The fixed pivot of a robot's knee must be clamped into the outer cheek of its case, and covered, by a piece that is needed four times a year. The pivot's flange is 66 mm across and 2.2 mm thick and lies in a recess 66.4 mm wide and 2 mm deep, and a stub 11.8 mm across rises 4.5 mm from its middle and is to end flush with the cover. Six M5 threads on a 54 mm circle, 6.5 mm deep, lie in the cheek below the flange, which has clear holes for them; the drive's 25 N m passes through this joint, and trouser legs and hands brush past the outside.

A flat ring does both jobs. It is 4.5 mm thick, so the stub ends flush in its 12 mm centre hole, and 75 mm across, so it covers the recess with 4.3 mm to spare all round. The flange stands 0.2 mm proud of the cheek, and the ring therefore presses on the flange and not on the cheek.

The M5 heads sit in counterbores 10 mm wide and 3 mm deep, below the surface. With 1.5 mm left under each head, a 10 mm screw reaches 6.3 mm into the 6.5 mm of thread. Shared by six screws at 27 mm, 25 N m is 154 N each, so 6061-T6 is enough.

The ring is turned, with a 0.5 mm chamfer on the outer rim where clothing passes, and a shallow 35 mm pocket underneath. The screw holes are then drilled.

The model, in OpenSCAD:

```openscad
// Knee outer ring.

$fn = 180;

CLEAR = 5.5;
SPOT = [10, 3];  // counterbores for ISO 7380 heads
LEAD_IN = 0.5;
RING_D = 75;
RING_T = 4.5;
RING_PCD = 54;
RING_HUB = 12;
RING_POCKET = [35, 2.5];
eps = 0.01;

module circle_of(pcd, count, start = 0) {
    for (k = [0 : count - 1])
        rotate([0, 0, start + 360 * k / count])
            translate([pcd / 2, 0, 0])
                children();
}

module disc(d, h, lead_in) {
    cylinder(d = d, h = h - lead_in);
    translate([0, 0, h - lead_in])
        cylinder(r1 = d / 2, r2 = d / 2 - lead_in, h = lead_in);
}

// Opens the face at z = 0 and goes up.
module hole(d, depth) {
    translate([0, 0, -eps])
        cylinder(d = d, h = depth + eps);
}

// Opens the face at z = 0 and goes down.
module counterbore(depth) {
    mirror([0, 0, 1]) {
        hole(CLEAR, depth + eps);
        hole(SPOT[0], SPOT[1]);
    }
}

difference() {
    disc(RING_D, RING_T, LEAD_IN);
    hole(RING_POCKET[0], RING_POCKET[1]);
    translate([0, 0, RING_T])
        circle_of(RING_PCD, 6)
            counterbore(RING_T);
    hole(RING_HUB, RING_T + eps);
}
```
